A plug-in relay's base carries its blades, magnet, barrier and cover. Make 1,000,000 a year. In mm: x across, y forward, z up from the blade tips.
- Underside flat on the socket at z 6.4.
- Blades 2.6x0.5, thin in y: x ±2.2, ±6.6 at y 9.75, 5.65, -0.65; x ±6.6 at y -7. Shoulders 3.2 wide from z 10.2.
- Yoke tab 6.2x1.5, underside z 12, y -3.2 to -12.1, rear bend R2.25. Feet x ±(5.75 to 7.9), y -12.1 to -10.6, down to z 10.7.
- M2.5x6 screw from below at x 0, y -6.3, head 5.0x2.1.
- Cover opening 19.2x25.2, rim z 7.8; side windows 4.6 wide at y 0, z 9.2 to 11.5. IP40; 50 N pull.
- Barrier fins 0.7 thick at x 0, ±4.4, resting at z 12.1; tenons 0.7x2.0 under them at y 7.7, down to z 10.
- 1,500 V coil to contacts, 1,000 V across contacts; 115 °C; V-0.

Blades, yoke, barrier and cover take their positions from this piece, at a million a year, so it is injection moulded. PBT-GF30 V0 stays stiff at 115 °C.

Each slot is 0.46 mm for a 0.5 mm blade, a press fit. The cells underneath are only 1.0 mm deep at the blades, so 2.8 mm of slot grips below the shoulders.

The yoke's tab has 0.05 mm a side, and its curved bed stops it slipping back. Walls 0.8 mm higher than the tab part the iron from the terminals. Straight across, a groove 1.6 mm deep between the front two rows adds 2 x 1.6 = 3.2 mm to the 3.6 mm of surface between the blades. But the barrier's tenons bridge the groove, and the path along a tenon is only 2 x √(0.55² + 1.3²) + 1.0 = 3.8 mm. That is still ample for 1,000 V.

The screw's head is sunk 0.5 mm above the socket. Two lugs share the 50 N pull, 25 N each. Notches through the flange let the mould form their undersides without slides. The block's sides close the windows from behind, and walls 0.9 mm thick carry on past their top edges.

CAD program (build123d, mm):

```python
"""Base."""

from build123d import *

BLADE_W, BLADE_T, BLADE_L, PITCH = 2.6, 0.5, 6.4, 4.4
POLES = [(i - 1.5) * PITCH for i in range(4)]
GAPS = [-PITCH, 0, PITCH]
NC_Y = 9.75
NO_Y = NC_Y - 4.1
COMMON_Y = NO_Y - 6.3
COIL_Y = COMMON_Y - 6.35
POSTS = [(x, y) for y in (NC_Y, NO_Y) for x in POLES]
TAGS = [(x, COMMON_Y) for x in POLES] + [(POLES[0], COIL_Y), (POLES[-1], COIL_Y)]
SHOULDER_W, SHOULDER_Z, GRIP_Z = 3.2, 10.2, 7.4  # each blade is pressed down to its shoulders and staked under the base
DRAFT, TIGHT, CLOSE, PLAY, ROOM = 0.5, 0.04, 0.05, 0.1, 0.3
FLANGE_W, FLANGE_L, FLANGE_T = 21.0, 27.0, 1.1
RIM_Z = 7.8
DECK_Z = 11.4
STEP_Z = 13.0
STEP_Y, GROOVE_Y, GROOVE_W, GROOVE_Z = -9.3, (NC_Y + NO_Y) / 2, 1.0, 9.8
CELL_W, CELL_Z, RIB_Z, SCREEN_T, SCREEN_L, SCREEN_Z = 3.6, 9.0, 12.1, 0.9, 7.0, 14.3
SCREW_Y = -6.3
SCREW_D = 2.5
SCREW_HEAD = 5.0
COVER_W, COVER_L = 21.5, 27.5
WALL = 1.15  # the cover's wall
PLUG_W, PLUG_L = COVER_W - 2 * (WALL + PLAY), COVER_L - 2 * (WALL + PLAY)
WINDOW_W = 4.6
WINDOW_Z = 9.2
LUG_W = 4.0
LUG_OUT = 0.55
LUG_Z = WINDOW_Z + 2 * PLAY
YOKE_T = 1.5
YOKE_R = 0.75
YOKE_Y = -12.1
BEND = YOKE_R + YOKE_T
FOOT_X0 = 5.75
FOOT_X1 = 7.9
FOOT_Z = 10.7
TAB_W, TAB_Z = 6.2, 12.0
TAB_END = SCREW_Y + TAB_W / 2
FIN_T = 0.8
BARRIER_Y = 11.8
BARRIER_T = 0.7
TENON_L = 2.0
STANDING = (Align.CENTER, Align.CENTER, Align.MIN)


def mirrored(half):
    """The corners of a whole outline from those of its right half."""
    return half + [(-u, v, r) for u, v, r in reversed(half)]


def outline(corners):
    """A face from corners (u, v, radius)."""
    with BuildSketch() as face:
        Polygon(*[(u, v) for u, v, _ in corners], align=None)
        for u, v, r in corners:
            if r:
                fillet(face.vertices().sort_by_distance((u, v, 0))[0], r)
    return face.sketch


def level(z):
    return Plane.XY.offset(z)


def span(u0, u1, v0, v1, mode=Mode.ADD):
    """Puts a rectangle into the open sketch, by its edges."""
    with Locations(((u0 + u1) / 2, (v0 + v1) / 2)):
        Rectangle(abs(u1 - u0), abs(v1 - v0), mode=mode)


def pair(u0, u1, v0, v1, mode=Mode.ADD):
    """The same on both sides of the middle."""
    span(u0, u1, v0, v1, mode)
    span(-u0, -u1, v0, v1, mode)


def base_hollows():
    reach = {NC_Y: (1.6, 1.8), NO_Y: (2.7, 1.6), COMMON_Y: (1.8, 2.7), COIL_Y: (2.7, 2.7)}
    with BuildPart() as hollows:
        with BuildSketch(level(BLADE_L)) as cells:  # a cell round each blade, one under the step, and the screw's well
            for x, y in POSTS + TAGS:
                span(x - CELL_W / 2, x + CELL_W / 2, y - reach[y][0], y + reach[y][1])
            span(-PITCH, PITCH, -11.4, -10.2)
            fillet(cells.vertices(), 0.3)
            with Locations((0, SCREW_Y)):
                Circle(SCREW_HEAD / 2 + ROOM)
        extrude(amount=CELL_Z - BLADE_L, taper=1)
        with BuildSketch(level(GRIP_Z)):  # the cells are shallow at the blades, which gives each a long grip
            span(-FLANGE_W, FLANGE_W, NO_Y - 1, FLANGE_L)
            span(-FLANGE_W, FLANGE_W, COMMON_Y - 2, COMMON_Y + 1)
            pair(PITCH, FLANGE_W, COIL_Y - 1, COIL_Y + 1)
        extrude(amount=CELL_Z, mode=Mode.SUBTRACT)
        with BuildSketch(level(BLADE_L)):  # the flange is notched under each lug
            pair(PLUG_W / 2 - ROOM, COVER_W / 2, -WINDOW_W / 2, WINDOW_W / 2)
        extrude(amount=LUG_Z - BLADE_L, taper=3)
    return hollows.part


with BuildPart() as base:
    with BuildSketch(level(RIM_Z)):  # flange
        RectangleRounded(FLANGE_W, FLANGE_L, 0.6)
    extrude(amount=-FLANGE_T)
    with BuildSketch(level(BLADE_L)):  # the face that sits on the socket
        RectangleRounded(PLUG_W - 0.6, PLUG_L, 0.6)
    extrude(amount=RIM_Z - BLADE_L)
    with BuildSketch(level(RIM_Z)):
        RectangleRounded(PLUG_W, PLUG_L, 0.5)
    extrude(amount=STEP_Z - RIM_Z, taper=DRAFT)
    with BuildSketch(level(DECK_Z)):  # the deck lies lower than the yoke's seat
        span(-FLANGE_W, FLANGE_W, STEP_Y, FLANGE_L)
        pair(PLUG_W / 2 - SCREEN_T, FLANGE_W, -SCREEN_L / 2, SCREEN_L / 2, Mode.SUBTRACT)  # walls close the cover's windows
    extrude(amount=STEP_Z, mode=Mode.SUBTRACT)
    with BuildSketch(level(DECK_Z)):  # a wall parts the yoke's tab from the terminals
        span(-TAB_W / 2 - SCREEN_T, TAB_W / 2 + SCREEN_T, YOKE_Y + BEND, TAB_END + SCREEN_T)
    extrude(amount=SCREEN_Z - DECK_Z)
    with BuildSketch(level(DECK_Z)):  # ribs between the poles
        for x in GAPS:
            span(x - FIN_T / 2, x + FIN_T / 2, TAB_END + 0.5, BARRIER_Y + FIN_T / 2)
    extrude(amount=RIB_Z - DECK_Z)
    with BuildSketch(Plane.YZ):  # bed of the tab: it holds the yoke sideways, and cradles its bend so that it can't slip back
        rear, front, top = YOKE_Y - CLOSE, TAB_END + CLOSE, TAB_Z + 2 * BEND
        add(outline([(rear, TAB_Z, BEND), (front, TAB_Z, 0), (front, top, 0), (rear, top, 0)]))
    extrude(amount=TAB_W / 2 + CLOSE, both=True, mode=Mode.SUBTRACT)
    with BuildSketch(level(FOOT_Z - ROOM)):  # recesses of the yoke's feet, whose front walls square it
        pair(FOOT_X0 - ROOM / 2, FOOT_X1 + ROOM / 2, -FLANGE_L, YOKE_Y + YOKE_T)
    extrude(amount=STEP_Z, mode=Mode.SUBTRACT)
    with BuildSketch(level(GROOVE_Z)):  # creepage groove between the posts, crossed by the barrier's mortises
        with Locations((0, GROOVE_Y)):
            Rectangle(FLANGE_W, GROOVE_W)
            with GridLocations(PITCH, 0, len(GAPS), 1):
                Rectangle(BARRIER_T + 2 * CLOSE, TENON_L + 2 * PLAY)
    extrude(amount=STEP_Z, mode=Mode.SUBTRACT)
    with BuildSketch(Plane.XZ):  # lugs for the cover, with a ramp on top
        x = PLUG_W / 2
        add(outline(mirrored([(x + LUG_OUT, LUG_Z, 0), (x + LUG_OUT, LUG_Z + 0.6, 0), (x - PLAY, DECK_Z - PLAY, 0)])))
    extrude(amount=LUG_W / 2, both=True)
    add(base_hollows(), mode=Mode.SUBTRACT)
    with BuildSketch():
        with Locations(*POSTS, *TAGS):
            Rectangle(BLADE_W, BLADE_T - TIGHT)
        with Locations((0, SCREW_Y)):
            Circle(SCREW_D / 2 + ROOM)
    extrude(amount=STEP_Z, mode=Mode.SUBTRACT)
    with BuildPart(mode=Mode.PRIVATE) as seat:  # of a blade's shoulders, with a lead-in
        with Locations((0, 0, SHOULDER_Z)):
            Box(SHOULDER_W + PLAY, BLADE_T - TIGHT, DECK_Z - SHOULDER_Z, align=STANDING)
        with BuildSketch(level(DECK_Z - ROOM)):
            Rectangle(SHOULDER_W + PLAY, BLADE_T - TIGHT)
        extrude(amount=ROOM, taper=-20)
    with Locations(*POSTS, *TAGS):
        add(seat.part, mode=Mode.SUBTRACT)

result = base.part
```
